Datum: shoulder axis, at the link's underside.

- Joins the shoulder and elbow of a SCARA arm, 325 mm apart; 1,000 a year.
- Shoulder reducer, from below: output face at 23 mm height, 80 mm pilot, eight M8 threads on 55 mm, body 113 mm across.
- Elbow reducer, from above: output face at 52 mm, 63 mm pilot, eight M6 threads on 42 mm, flange 107 mm across. The outer link's underside passes at 97 mm.
- Both sets of screws go in from the link's side.
- An M6 oil filler tube, 11.5 mm across its corners, rises from the middle of the shoulder reducer's output. An oil plug with a 10 mm head hangs under the middle of the elbow's.
- A 99 mm sheet steel cap closes each opening for the screws, held by three M4 screws on 88 mm.
- A 24 mm steel stop post stands at x = 145 mm on a face at 96 mm, held by an M8 screw from below. It takes 12 kN sideways, 11 mm above that face. A urethane stop ring, 57 mm across, sits round it on the face, and an eye bolt in its top lifts the 41 kg robot.
- Stop pads meet the sides at x = 98 mm, height 44 mm, 71.5 mm from the centreline, with 1.8 kN.
- Tool load: 343 N upward, 600 mm out. Shoulder torque: 180 N m.
- The base's head lies 3 mm below.

The link wants a closed box for stiffness, with screws reached from inside. That means cores, so it is an A356 sand casting, parted at a crease 69 mm up. Below it the sides draft 1.5°.

Walls are 6 mm. Beside the shoulder the push bends the plain box with 343 × 0.535 = 184 N m; on a section modulus near 72,000 mm³ that is under 3 MPa. Casting and stiffness set the wall, not strength.

Each reducer bolts to a 14 mm floor. A 76 mm opening, above the shoulder and below the elbow, passes the screws and also supports the main core.

The stop post gets a socket 40 mm deep in a 40 mm column that ties roof to floor. A 12 kN blow presses its mouth with 12,000 / (24 × 40) × (4 + 6 × 11 / 40) = 71 MPa. An 8 mm rib backs each side wall where a pad strikes.

CAD program (CadQuery, mm):

```python
"""Inner link. Its underside rises 1.7 degrees toward the elbow and crosses z = 0 at x = -30; the rear end lies about 1 mm lower, 2 mm above the base's head."""

import math
import cadquery as cq

INNER_LENGTH = 325
INNER_Z = 341
OUTER_Z = 438
DRAFT = 1.5
LEAD_IN = 0.5  # chamfer of seats and spigots
EDGE_BREAK = 0.4  # of cut edges that a hand meets
CAST_FILLET = 2.5
SPOT_FACE = 2  # depth of a screw's seat in a casting
CLEAR = {3: 3.4, 4: 4.5, 5: 5.5, 6: 6.6, 8: 9}
SHOULDER_GEAR = dict(body=113, out_d=80, out=56, out_circle=55, out_screw=8)
ELBOW_GEAR = dict(od=107, out_d=63, out=45, out_circle=42, out_screw=6)
OUTPUT_PILOT = 2.5
OUTPUT_SCREWS = 8
PLUG_ROOM = 14
PAD_ALONG = 98
SHELF_Z = 294
ADAPTER_FLANGE = 14
LINK_R, LINK_HEIGHT, LINK_CREASE, LINK_BEVEL, LINK_WALL, LINK_RISE, LINK_RISE_FROM = 72, 91, 69, 5, 6, 1.7, -30
LINK_FLOOR = 14  # bolted to each reducer
STOP_RIB = (8, 48, 3)  # stiffens each side wall where it meets a stop pad; half its length lies inside the link
CAP_D = 99
CAP_SINK = 4.5
CAP_CIRCLE = 88
CAP_PAD = 10
ACCESS_D = 76
ELBOW_CAP_Z = 16
ELBOW_RIM_D, ELBOW_RIM_TOP = 124, 94
EYE_X, EYE_BOSS_D, EYE_BOSS_TOP = 145, 60, 96
SEAT_POST = 24
SEAT_SINK = 40
SEAT_COLUMN = 40
SEAT_SCREW_Z = 16
SEAT_SCREW_WELL = 18


def tan(degrees):
    return math.tan(math.radians(degrees))


def sloped(x, z, fall):
    """A plane through x, z that falls toward +x."""
    return cq.Plane(origin=(x, 0, z), xDir=(1, 0, -tan(fall)), normal=(tan(fall), 0, 1))


def turned(x, *profile):
    """A solid of revolution about the vertical through x, from points (radius, z)."""
    return cq.Workplane("XZ", origin=(x, 0, 0)).polyline(profile).close().revolve(360, (0, 0), (0, 1))


def cylinder(x, diameter, bottom, top):
    return cq.Workplane(origin=(x, 0, bottom)).circle(diameter / 2).extrude(top - bottom)


def hole_circle(x, circle, count, diameter, bottom, top):
    return (
        cq.Workplane(origin=(x, 0, bottom))
        .polarArray(circle / 2, 0, 360, count)
        .circle(diameter / 2)
        .extrude(top - bottom)
    )


def boss(x, diameter, tip, root, draft):
    """A cone that widens from its tip to its root, with a rounded rim."""
    wide = diameter / 2 + abs(tip - root) * tan(draft)
    return turned(x, (0, tip), (diameter / 2, tip), (wide, root), (0, root)).edges(">Z").fillet(1)


SHOULDER_FACE = SHELF_Z + ADAPTER_FLANGE + SHOULDER_GEAR["out"] - INNER_Z  # where the reducers' outputs bear
ELBOW_FACE = OUTER_Z - ELBOW_GEAR["out"] - INNER_Z
UNDER_EYE = (EYE_X - LINK_RISE_FROM) * tan(LINK_RISE)


def link_form(inset=0):
    """The outside of the inner link, parted at its crease, or the room inside it."""
    low = LINK_R - inset - (LINK_CREASE + 5) * tan(DRAFT)
    crease = LINK_R - inset
    top = LINK_R - inset - LINK_BEVEL
    form = (
        cq.Workplane(origin=(INNER_LENGTH / 2, 0, -5))
        .slot2D(INNER_LENGTH + 2 * low, 2 * low)
        .workplane(offset=LINK_CREASE + 5)
        .slot2D(INNER_LENGTH + 2 * crease, 2 * crease)
        .workplane(offset=LINK_HEIGHT - inset - LINK_CREASE)
        .slot2D(INNER_LENGTH + 2 * top, 2 * top)
        .loft(ruled=True)
    )
    below = cq.Workplane(sloped(LINK_RISE_FROM, inset, -LINK_RISE)).rect(1000, 400).extrude(-100)
    return form.cut(below).faces("<Z").edges().fillet(4).faces(">Z").edges().fillet(4)


def link_room(prints=1):
    """The core: over the shoulder's floor, along the link and under the elbow's floor."""
    room = (
        link_form(LINK_WALL)
        .cut(cylinder(0, 2 * LINK_R - 8, -5, SHOULDER_FACE + LINK_FLOOR + SPOT_FACE))
        .cut(cylinder(0, CAP_D + 8, LINK_HEIGHT - CAP_SINK - CAP_PAD, LINK_HEIGHT))
        .union(cylinder(0, ACCESS_D, LINK_CREASE, LINK_HEIGHT + prints))
        .cut(cylinder(INNER_LENGTH, 2 * LINK_R - 8, ELBOW_FACE - LINK_FLOOR - SPOT_FACE, LINK_HEIGHT))
        .cut(cylinder(INNER_LENGTH, CAP_D + 8, 0, ELBOW_CAP_Z + CAP_PAD))
        .union(cylinder(INNER_LENGTH, ACCESS_D, 5 - prints, ELBOW_CAP_Z + CAP_PAD + 1))
        .cut(cylinder(EYE_X, SEAT_COLUMN, 0, LINK_HEIGHT))
    )
    around_column = cq.selectors.BoxSelector(
        (EYE_X - SEAT_COLUMN, -SEAT_COLUMN, 0),
        (EYE_X + SEAT_COLUMN, SEAT_COLUMN, LINK_HEIGHT),
        boundingbox=True,
    )
    room = room.edges(around_column).edges("not |Z").fillet(2 * CAST_FILLET)
    length, width, radius = STOP_RIB
    ribs = (
        cq.Workplane()
        .pushPoints([(PAD_ALONG, LINK_R), (PAD_ALONG, -LINK_R)])
        .rect(length, width)
        .extrude(LINK_HEIGHT)
        .edges("|Z")
        .fillet(radius)
    )
    return room.cut(ribs)


# the seat of the stop ring, and the raised rim round the elbow
link = (
    link_form()
    .union(boss(EYE_X, EYE_BOSS_D - 2, EYE_BOSS_TOP, LINK_HEIGHT - 1, 10))
    .union(boss(INNER_LENGTH, ELBOW_RIM_D, ELBOW_RIM_TOP, LINK_HEIGHT - 1, 10))
    .cut(link_room())
)

# shoulder pocket and pilot
pocket_r, pilot_r = (SHOULDER_GEAR["body"] + 5) / 2, SHOULDER_GEAR["out_d"] / 2
pocket_z = SHOULDER_FACE - OUTPUT_PILOT
link = link.cut(
    turned(
        0,
        (0, -3),
        (pocket_r, -3),
        (pocket_r, pocket_z),
        (pilot_r + LEAD_IN, pocket_z),
        (pilot_r, pocket_z + LEAD_IN),
        (pilot_r, SHOULDER_FACE),
        (0, SHOULDER_FACE),
    )
)

# shoulder cap seat, spot face and holes
cap_r = (CAP_D + 1) / 2
cap_z = LINK_HEIGHT - CAP_SINK
floor_z = SHOULDER_FACE + LINK_FLOOR
link = (
    link.cut(
        turned(
            0,
            (0, LINK_HEIGHT),
            (cap_r + LEAD_IN, LINK_HEIGHT),
            (cap_r, LINK_HEIGHT - LEAD_IN),
            (cap_r, cap_z),
            (0, cap_z),
        )
    )
    .cut(cylinder(0, ACCESS_D - 4, floor_z, floor_z + SPOT_FACE + 1.5))
    .cut(hole_circle(0, SHOULDER_GEAR["out_circle"], OUTPUT_SCREWS, CLEAR[SHOULDER_GEAR["out_screw"]], SHOULDER_FACE, floor_z))
    .cut(cylinder(0, PLUG_ROOM, SHOULDER_FACE, floor_z))
    .cut(hole_circle(0, CAP_CIRCLE, 3, 4, cap_z - CAP_PAD, cap_z))
)

# elbow pocket and pilot
pocket_r, pilot_r = (ELBOW_GEAR["od"] + 5) / 2, ELBOW_GEAR["out_d"] / 2
pocket_z = ELBOW_FACE + OUTPUT_PILOT
link = link.cut(
    turned(
        INNER_LENGTH,
        (0, ELBOW_RIM_TOP),
        (pocket_r + LEAD_IN, ELBOW_RIM_TOP),
        (pocket_r, ELBOW_RIM_TOP - LEAD_IN),
        (pocket_r, pocket_z),
        (pilot_r + LEAD_IN, pocket_z),
        (pilot_r, pocket_z - LEAD_IN),
        (pilot_r, ELBOW_FACE),
        (0, ELBOW_FACE),
    )
)

# elbow cap seat, spot face and holes
floor_z = ELBOW_FACE - LINK_FLOOR
link = (
    link.cut(cylinder(INNER_LENGTH, CAP_D + 1, ELBOW_CAP_Z - CAP_SINK - 4, ELBOW_CAP_Z))
    .cut(cylinder(INNER_LENGTH, ACCESS_D - 4, floor_z - SPOT_FACE - 1.5, floor_z))
    .cut(hole_circle(INNER_LENGTH, ELBOW_GEAR["out_circle"], OUTPUT_SCREWS, CLEAR[ELBOW_GEAR["out_screw"]], floor_z, ELBOW_FACE))
    .cut(cylinder(INNER_LENGTH, PLUG_ROOM, floor_z, ELBOW_FACE))
    .cut(hole_circle(INNER_LENGTH, CAP_CIRCLE, 3, 4, ELBOW_CAP_Z, ELBOW_CAP_Z + CAP_PAD))
)

# eye seat, seat screw hole and well
seat_z = EYE_BOSS_TOP - SEAT_SINK
link = link.cut(
    turned(
        EYE_X,
        (0, EYE_BOSS_TOP),
        (SEAT_POST / 2 + LEAD_IN, EYE_BOSS_TOP),
        (SEAT_POST / 2, EYE_BOSS_TOP - LEAD_IN),
        (SEAT_POST / 2, seat_z),
        (CLEAR[8] / 2, seat_z),
        (CLEAR[8] / 2, SEAT_SCREW_Z),
        (SEAT_SCREW_WELL / 2, SEAT_SCREW_Z),
        (SEAT_SCREW_WELL / 2, UNDER_EYE - 2),
        (0, UNDER_EYE - 2),
    )
)

along_belly = cq.selectors.ParallelDirSelector(sloped(LINK_RISE_FROM, 0, -LINK_RISE).zDir)
belly = link.faces(along_belly).faces("<Z").val()
mouths = [edge for mouth in belly.innerWires() for edge in mouth.Edges()]
link = link.newObject(mouths).chamfer(EDGE_BREAK)

result = link
```
